This housing joins the front and rear castings of a fanless servo motor, holds the stator and sheds its heat. Stations run forward from the rear joint face; angles are from horizontal, seen from the front.

- Joint faces 97.5 mm apart; 120 mm spigot at the rear, 119 mm at the front.
- Stator: 120 mm steel stack, 0.1 mm oversize, from 29 to 77, entered from the rear. The shrink fit centres it but fades at 93 °C; resin cast round it and bonded to the bare bore then holds it against the torque.
- Four M6 bolts pass lengthwise on a 133 mm circle, from -30° every 90°. A 3 mm dowel, 5 mm deep, at each end: radius 64, -35.5°.
- Outside 130 mm square; 16 mm washers on a 145 mm circle at 45° must clear.
- Top: connector pedestal on a flat gasket, 40.4 mm wide, from 2.8 to 52.4; lead opening 16 × 10 at 15; M3 threads at 8.3, ±13 (wet) and 43, ±6.5 (dry); M4 earth thread at 26.5, 11 right.
- 13.8 N m, about 85 W of winding loss, coolant spray.
- 12,000 a year.

Ribs, bolt ways and corner recesses all run lengthwise, so one extruded section in 6063-T6 gives them without machining. It is sawn, bored in one chucking, milled on top and painted.

The profile's bore is 117.5 mm, which leaves 1.25 mm a side to cut for the 120 mm seat. At 77 the bore steps down to 119 mm: a 0.5 mm shoulder that stops the stator and continues as the front register.

Radial ribs 2 mm thick stand every 5° on a wall of about 3 mm. The bolt ways are 7 mm, since extruded holes stray more than drilled ones, and keep 3 mm to the bore. The groove over each bolt is shallow and leaves 1.8 mm of metal. The corner flats lie 64.1 mm from the axis and clear the washers by 0.4 mm.

The top stays plain for a gasket. The wet M3 holes are blind, drilled 5.4 mm deep. The earth thread has a 9 mm spot face for bare contact.

The part in build123d (millimetres):

```python
"""Stator housing, built forward along Z from its rear joint face, with Y up.

A name that ends in _AT is a station measured from the motor's mounting face, 111 mm ahead of the rear joint face.
"""

from functools import cache
from math import cos, radians, sin, tan
from build123d import *

DRAFT = 1
PIN_GRIP = 0.02
PITCH = {3: 0.5, 4: 0.7, 5: 0.8, 6: 1}
FRAME = 130
AXIS_Z = HALF = FRAME / 2
SIDE_HALF, RECESS, EDGE_R = 39, (50.3, 40.3), 1  # the recess clears the 16 mm washer of an M8 screw
SIDES = (0, 90, 180, 270)
TOP = 90
BOLT_R = 66.5
BOLT_ANGLE = -30
DOWEL_R = 64
DOWEL_ANGLE = -35.5
DOWEL_D = 3
DOWEL_IN = 5
FRONT_SPIGOT_D = 119
FLANGE_T = 13.5
HOUSING_L, TUBE_R, RIB_T, RIB_STEP, RIB_LAST = 97.5, 63, 2, 5, 30
BOLT_WAY = 7  # ISO 273 coarse for M6, as extruded holes stray more than drilled ones
BOLT_FLOOR_R = 71.7  # the groove over a bolt is shallow
RIB_EDGE, LIP_EDGE = 0.5, 0.25  # radii on the ribs, and on the low lip of that groove
FLUTES, FLUTE_R, PROFILE_BORE = 8, 0.45, 117.5
HOUSING_AT = -FLANGE_T - HOUSING_L
SLOT_AT, SLOT_L, SLOT_W = -96, 16, 10  # way for the leads
EARTH_AT = -84.5
EARTH_Y = 11
EARTH_SPOT = (9, 0.2)
STATOR_D = 120
STACK = 48
STACK_AT = -82  # its rear end
POWER_AT = -79
LEDGE_SCREW, FLOOR_SCREW = (-23.7, 13), (11, 6.5)
LEDGE_TAP, LEDGE_DRILL = 4.6, 5.4
LOW = (Align.CENTER, Align.CENTER, Align.MIN)
HIGH = (Align.CENTER, Align.CENTER, Align.MAX)


def turned(point, angle):
    c, s = cos(radians(angle)), sin(radians(angle))
    return (point[0] * c - point[1] * s, point[0] * s + point[1] * c)


def polar(r, angle):
    return turned((r, 0), angle)


def ring_of(r, count, first=0):
    return [polar(r, first + k * 360 / count) for k in range(count)]


def pair_of(point):
    return [(point[0], -point[1]), point]


def lean(length, angle=DRAFT):
    return length * tan(radians(angle))


BOLTS = ring_of(BOLT_R, 4, BOLT_ANGLE)
DOWEL = polar(DOWEL_R, DOWEL_ANGLE)


def half_section(points, radius=0, rounded=()):
    """A closed outline of (radius, z) to revolve; the corners listed by number are rounded."""
    with BuildSketch(Plane.XZ) as section:
        Polygon(*points, align=None)
        if rounded:
            fillet([section.vertices().sort_by_distance((*points[k], 0))[0] for k in rounded], radius)
    return section.sketch


def frame_outline(z=0):
    """The square with its four corner recesses."""
    quarter = [(HALF, -SIDE_HALF), (HALF, SIDE_HALF), RECESS, RECESS[::-1]]
    with BuildSketch(Plane.XY.offset(z)) as outline:
        Polygon(*[turned(p, side) for side in SIDES for p in quarter], align=None)
        fillet(outline.vertices(), EDGE_R)
    return outline.sketch


@cache
def housing_section():
    """The extruded profile: radial ribs, a flat top, fluted corner recesses and four bolt ways."""
    corner = [Vector(HALF, SIDE_HALF), Vector(RECESS), Vector(RECESS[::-1]), Vector(SIDE_HALF, HALF)]
    with BuildSketch() as grooves:
        for side in SIDES:
            for rib in range(-RIB_LAST, RIB_LAST, RIB_STEP):
                if side == TOP and abs(rib + RIB_STEP / 2) < RIB_LAST - 2 * RIB_STEP:
                    continue
                floor, a, b = BOLT_FLOOR_R if rib == BOLT_ANGLE else TUBE_R, side + rib, side + rib + RIB_STEP
                Polygon(turned((floor, RIB_T / 2), a), turned((FRAME, RIB_T / 2), a), turned((FRAME, -RIB_T / 2), b), turned((floor, -RIB_T / 2), b), align=None)
    with BuildSketch() as section:
        add(frame_outline())
        plain = section.vertices()
        add(grooves.sketch, mode=Mode.SUBTRACT)
        sharp = section.vertices().filter_by(lambda v: min((v.center() - p.center()).length for p in plain) > 0.01 and abs(v.center().length - BOLT_FLOOR_R) > 0.1)
        lips = [sharp.sort_by_distance((*polar(BOLT_FLOOR_R, side + BOLT_ANGLE + RIB_STEP / 2), 0))[0] for side in SIDES]
        fillet([v for v in sharp if v not in lips], RIB_EDGE)
        fillet([section.vertices().sort_by_distance(v)[0] for v in lips], LIP_EDGE)
        with PolarLocations(0, 4), Locations(*[a + (b - a) * ((k + 1) / (FLUTES + 1)) for a, b in zip(corner, corner[1:]) for k in range(FLUTES)]):
            Circle(FLUTE_R, mode=Mode.SUBTRACT)
        with Locations(*BOLTS):
            Circle(BOLT_WAY / 2, mode=Mode.SUBTRACT)
        Circle(PROFILE_BORE / 2, mode=Mode.SUBTRACT)
    return section.sketch


def housing_bore():
    """From the rear: the stator's seat, its shoulder and the front register, as (radius, z)"""
    rear, front, shoulder = STATOR_D / 2, FRONT_SPIGOT_D / 2, STACK_AT + STACK - HOUSING_AT
    return [(rear + 0.4, 0), (rear, 1), (rear, shoulder), (front, shoulder), (front, HOUSING_L - 1), (front + 0.4, HOUSING_L)]


def pedestal_screws(spot):
    """Station and side of a pair of the screws that hold the pedestal."""
    return [(POWER_AT + x, y) for x, y in pair_of(spot)]


top = Plane((0, HALF, -HOUSING_AT), x_dir=(0, 0, 1), z_dir=(0, 1, 0))
pin = (DOWEL_D - PIN_GRIP) / 2
with BuildPart() as housing:
    extrude(housing_section(), amount=HOUSING_L)
    revolve(half_section([(0, 0), *housing_bore(), (0, HOUSING_L)]), Axis.Z, mode=Mode.SUBTRACT)
    with BuildSketch(top):
        with Locations((SLOT_AT, 0)):
            SlotOverall(SLOT_L, SLOT_W)
        with Locations(*pedestal_screws(FLOOR_SCREW)):
            Circle(3 / 2)
        with Locations((EARTH_AT, EARTH_Y)):
            Circle(4 / 2)
    extrude(amount=-10, mode=Mode.SUBTRACT)
    with Locations(top), Locations(*pedestal_screws(LEDGE_SCREW)):  # blind, as their heads lie in the wet
        Cylinder(3 / 2, LEDGE_TAP, align=HIGH, mode=Mode.SUBTRACT)
        Cylinder((3 - PITCH[3]) / 2, LEDGE_DRILL, align=HIGH, mode=Mode.SUBTRACT)
    with Locations(top), Locations((EARTH_AT, EARTH_Y)):
        Cylinder(EARTH_SPOT[0] / 2, EARTH_SPOT[1], align=HIGH, mode=Mode.SUBTRACT)
    with Locations((*DOWEL, 0), Location((*DOWEL, HOUSING_L), (180, 0, 0))):
        Cylinder(pin, DOWEL_IN + 1, align=LOW, mode=Mode.SUBTRACT)
        with Locations((0, 0, DOWEL_IN + 1)):
            Cone(pin, 0, lean(pin, 31), align=LOW, mode=Mode.SUBTRACT)

result = housing.part
```
